A small gear pump, immersed in fuel oil at up to 180 °C, needs the shaft that turns its driving gear at 56 rpm. Measure from the inner face of the pump's front plate, z = 0.

Two hardened plates, at z = 0 to 8 and 16 to 24, have ground bores of 8.00 mm for it to run in. Between them sits the gear: 7.97 wide, bore 8.00, with a keyway 2 mm wide that reaches 5 mm from the centre. A plate with a 9 mm hole follows, to z = 34.

The drive comes from an 8 mm shaft that ends in a tang 3 mm thick and 6 long, its tip at z = 31.7. That shaft has its own bearings and may lie slightly off our axis; the offset must not load the bores. The torque never exceeds 0.6 N m. We make 400 pumps a year, with one arbor each.

The journals run in fuel against hardened plates, so the arbor is stainless 420: turned with stock, milled, hardened and then ground to 7.97 mm, which gives 0.03 mm of play.

It is 27 mm long and lies from z = 0.5 to 27.5, clear of the front plate and 4.2 mm short of the shaft's tang. A loose piece between the two passes on the drive. The end slot is 3.4 mm wide for that piece's 3 mm tang. Its flanks are straight for 3 mm and run out in a full radius, which reaches 1.2 mm into the rear bore and leaves 6.8 mm of journal whole there. The 0.4 mm of play keeps shafts that lie slightly out of line from binding.

It does not keep side load off the bores; the loose piece does. With the shaft's tang directly in the arbor, the offset would lie across the slot twice a turn, and if it were more than the journals' play takes up, one prong would drive alone. At 0.6 N m that prong would push with 167 N, and the bores would have to take it. The loose piece slides along the arbor's slot and, at right angles to that, along the shaft's tang. So both prongs are pushed alike, in opposite directions, and the two forces cancel. Only the friction of this sliding still reaches the bores, about 17 N from each of the two joints at a coefficient of 0.1.

The shaft's designer is asked for the loose piece, in hardened 420: 8 mm in diameter and 12.8 long, from z = 24.7 to 37.5. In front it has a tang 3 mm thick and 3 long, and behind, at right angles to that, a slot 3.4 mm wide and straight for 6 mm, for the shaft's tang.

At 0.6 N m each prong beside the slot takes about 83 N; 83 N x 3 mm over a section modulus of 3.2 mm³ is about 80 MPa. The loose piece's prongs are twice as long and see about 160 MPa, still low for hardened 420.

A seat for a 2 x 2 x 6 key is centred 11.5 mm from the front end, in the middle of the gear. It is 1.2 mm deep, so the key stops 0.2 mm below the keyway's roof.

CAD program (CadQuery, mm):

```python
"""Drive arbor. Here z = 0 is its front end, 0.5 mm from the front plate's inner face."""

import cadquery as cq

FLANGE_Y = 70
SPACER_SUNK = 1.5
SPACER_T = 15
REAR_PLATE_T = 10
SIDE_T = 8
CENTRE_T = 8
PUMP_GAP = SPACER_T - 2 * SPACER_SUNK
REAR_PLATE_Y = FLANGE_Y - PUMP_GAP - REAR_PLATE_T
CENTRE_Y = REAR_PLATE_Y - SIDE_T - CENTRE_T
PUMP_Y = CENTRE_Y - SIDE_T
JOURNAL_D = 8
JOURNAL_PLAY = 0.03
KEY_W = 2
KEY_L = 6
KEYSEAT_DEPTH = 1.2
ARBOR_Y, ARBOR_L = PUMP_Y + 0.5, 27
TANG_W = 3
TANG_L = 3  # the tang of the loose piece between arbor and shaft
TANG_PLAY = 0.4
KEY_Z = CENTRE_Y + CENTRE_T / 2 - ARBOR_Y

arbor = (
    cq.Workplane("XY")
    .circle((JOURNAL_D - JOURNAL_PLAY) / 2)
    .extrude(ARBOR_L)
    .faces("<Z or >Z")
    .edges()
    .chamfer(0.3)
)

keyseat = (
    cq.Workplane("YZ")
    .workplane(offset=JOURNAL_D / 2)
    .center(0, KEY_Z)
    .slot2D(KEY_L, KEY_W, 90)
    .extrude(-KEYSEAT_DEPTH)
)

tang_slot = (
    cq.Workplane("YZ")
    .center(0, ARBOR_L)
    .slot2D(2 * TANG_L + TANG_W + TANG_PLAY, TANG_W + TANG_PLAY, 90)
    .extrude(JOURNAL_D, both=True)
)

result = arbor.cut(keyseat).cut(tang_slot)
```
